The front of a small electrics box on an outdoor machine carries the display and the switches. Positions are (along, up) in mm from the box's lower left corner, seen from inside the box.

- The box opening's outer rim is 208 × 123 mm, with a foam seal along it. Four M4 posts stand 10 mm in from each edge.
- Display: 100 × 94 mm, centred at (70, 59), with M4 screws at ±40 and ±34 from its centre and a 20 mm plug in the middle of its back. It lies on a foam frame round plug and screws, 96 × 84 mm outside and 5 mm wide.
- Two 22 mm panel switches at (160, 37) and (160, 93).
- A label plate of 58 × 110 mm behind the switches' collars, with 4 mm blind rivets at (139, 16) and (139, 108).
- Rain, vibration and gloved hands.
- 150 a year.

Everything sits on one flat face, so the panel is a flat blank without flanges. I laser-cut it from 1.52 mm DC01 and powder coat it. Four posts behind it carry the push of a gloved hand, so the sheet can be thin.

The outline matches the rim, 208 × 123 mm with 3 mm corners, and lies fully on the foam. The display covers its own opening, a 24 mm hole that just passes the plug, and its foam frame keeps the rain out of that hole and the four screw holes. A larger cut-out would only weaken the sheet that carries the display. The switches get 22.3 mm holes, and the M4 screws 4.5 mm.

The rivet holes are 4.3 mm, to leave room for the powder coat. All holes are cut in the same pass as the outline, so they need no marking out.

The model, in build123d:

```python
"""Control panel, seen from inside the box. The box's lower left corner lies at (272, 745), and z = 0 is the outer face."""

from functools import cache
from build123d import *

CLEAR = {3: 3.4, 4: 4.5, 5: 5.5, 6: 6.6, 8: 9, 10: 11, 12: 13.5}


def grid(xs, ys):
    return [(x, y) for x in xs for y in ys]


def box_outline(u0, u1, v0, v1, radius=None):
    return [(u, v, radius) if radius else (u, v) for u, v in ((u0, v0), (u1, v0), (u1, v1), (u0, v1))]


T15 = 1.52
RIVET_HOLE = 4.3  # for 4 mm blind rivets, with room for the powder coat
BOX_Y = (272, 480)
BOX_Z = (745, 868)
PANEL_SCREWS = grid((BOX_Y[0] + 10, BOX_Y[1] - 10), (BOX_Z[0] + 10, BOX_Z[1] - 10))
DISPLAY_AT = (342, 804)
DISPLAY_SCREWS = grid((-40, 40), (-34, 34))
KEY_PLATE_AT = (432, 807)
SWITCH_Z = (782, 838)
SWITCH_D = 22
KEY_RIVETS = grid((KEY_PLATE_AT[0] - 21,), (KEY_PLATE_AT[1] - 46, KEY_PLATE_AT[1] + 46))


def outline(corners, on=Plane.XY):
    """A sketch through (u, v) or (u, v, radius) corners."""
    with BuildSketch() as sketch:
        Polygon(*[c[:2] for c in corners], align=None)
        for u, v, radius in (c for c in corners if len(c) == 3):
            fillet(sketch.vertices().sort_by_distance((u, v, 0))[0], radius)
    face = sketch.sketch.face()
    return on * (face if face.normal_at().Z > 0 else -face)


def pierce(points, d, on=Plane.XY, reach=120):
    """Round holes right through, square to a plane."""
    with Locations(*[on.location * Pos(u, v) for u, v in points]):
        Cylinder(d / 2, 2 * reach, mode=Mode.SUBTRACT)


def drill(holes):
    """Drilled holes with their points; threads stand at the major diameter."""
    tools = []
    for hole in holes:
        radius, axis = (hole.ream or hole.d) / 2, Plane(hole.at, z_dir=hole.way)
        mouth = [(hole.tap / 2, 0), (hole.tap / 2, hole.tap_depth), (radius, hole.tap_depth)] if hole.tap else [(radius, 0)]
        section = [(0, 0), *mouth, (radius, hole.depth), (0, hole.depth + 0.6 * radius)]
        tools.append(Solid.revolve(Face(Wire.make_polygon([axis.from_local_coords((r, 0, z)) for r, z in section])), 360, Axis(hole.at, hole.way)))
    if tools:
        add(tools, mode=Mode.SUBTRACT)


def window(corners, on=Plane.XY, reach=60):
    extrude(outline(corners, on), amount=reach, both=True, mode=Mode.SUBTRACT)


def plate(corners, t, holes=(), drilled=(), windows=()):
    """A flat plate on z = 0; holes are (points, diameter)."""
    with BuildPart() as piece:
        extrude(outline(corners), amount=t)
        for points, d in holes:
            pierce(points, d)
        for corners in windows:
            window(corners)
        drill(drilled)
    return piece.part


SWITCHES = grid((KEY_PLATE_AT[0],), SWITCH_Z)
DISPLAY_BOLTS = [(DISPLAY_AT[0] + u, DISPLAY_AT[1] + v) for u, v in DISPLAY_SCREWS]


@cache
def make_control_panel():
    holes = [([*PANEL_SCREWS, *DISPLAY_BOLTS], CLEAR[4]), (SWITCHES, SWITCH_D + 0.3), ([DISPLAY_AT], 24), (KEY_RIVETS, RIVET_HOLE)]
    return plate(box_outline(*BOX_Y, *BOX_Z, 3), T15, holes)


result = make_control_panel()
```
